Bottom ring of a pump's stator stack: it carries the first stator and lets gas in from a side port. Zero is the base's floor, heights go up.

- Below: the base has a round register 118.86 mm across that drops 2 mm below the floor.
- Around: housing bore 122 mm, with a 24 mm port opening centred at 13 mm.
- Inside: blade tips 112 mm across, at 51,000 rpm, which grow outward by 0.12 mm.
- Above: the first stator, 0.5 mm sheet in two halves, 118.8 mm across, lies at 22 mm. The next ring's lip, 119 mm inside, reaches down to 20.7 mm.

The ring may end up at any angle to the port; at least 150 mm2 must stay open regardless. A squeezed rubber ring at the top clamps the stack. Clean high vacuum; 600 a year.

Since nobody will time this ring to the port, its openings must work at every angle. I drill sixteen 16 mm windows, centred 12 mm up. The worst case has a web in the middle of the port; two windows then still overlap the opening by about 92 mm2 each, 184 mm2 together. The upper 19 mm of the ring is waisted to 118.86 mm, so gas can also reach other windows through a 1.6 mm channel along the housing.

The waist's top end doubles as the seat for the next ring's lip. At the bottom, this ring has its own lip, 119 mm inside and 1.8 mm deep, over the base's register. It ends 0.2 mm short of the shoulder, so the flat faces carry the clamping.

The 113.6 mm bore leaves 0.8 mm to the blade tips. It is turned from thick 6061-T6 tube, then drilled. The webs are about 6 mm wide at the bore.

The part in CadQuery (millimetres):

```python
"""Window spacer."""

import cadquery as cq

EDGE = 0.4
FLOOR = 56
STACK_R = 61
STACK_PLAY = 0.07
SPACER_R = 56.8
FIRST_STATOR, WINDOWS, WINDOW_D, WINDOW_Z, WAIST_H = 78, 16, 16, 12, 19  # the port is open however the ring is turned
LIP_R, LIP_H, REBATE_H = 59.5, 1.8, 2  # each spacer's lip rings the stator halves and nests on the piece below
SPACER_OUT = STACK_R - STACK_PLAY
REBATE_R = LIP_R - STACK_PLAY


def spacer_outside(height, rebate_r=REBATE_R, rebate_h=REBATE_H):
    """From a spacer's top to its lip; z is 0 on the face that it stands on."""
    return [(rebate_r, height), (rebate_r, height - rebate_h), (SPACER_OUT, height - rebate_h), (SPACER_OUT, -LIP_H)]


WINDOW_SPACER = spacer_outside(FIRST_STATOR - FLOOR, rebate_h=WAIST_H)
SPACER_LIP = [(LIP_R + EDGE, -LIP_H), (LIP_R, EDGE - LIP_H), (LIP_R, 0), (SPACER_R, 0)]


def turned(profile):
    return cq.Workplane("XZ").polyline(profile).close().revolve(360, (0, 0, 0), (0, 1, 0))


def make_spacer(outside):
    return turned([(SPACER_R, outside[0][1])] + outside + SPACER_LIP)


window = cq.Workplane("YZ").circle(WINDOW_D / 2).extrude(WINDOW_D / 2, both=True).val()
windows = (
    cq.Workplane("XY", origin=(0, 0, WINDOW_Z))
    .polarArray(SPACER_R, 0, 360, WINDOWS)
    .eachpoint(lambda loc: window.moved(loc))
)

result = make_spacer(WINDOW_SPACER).cut(windows)
```
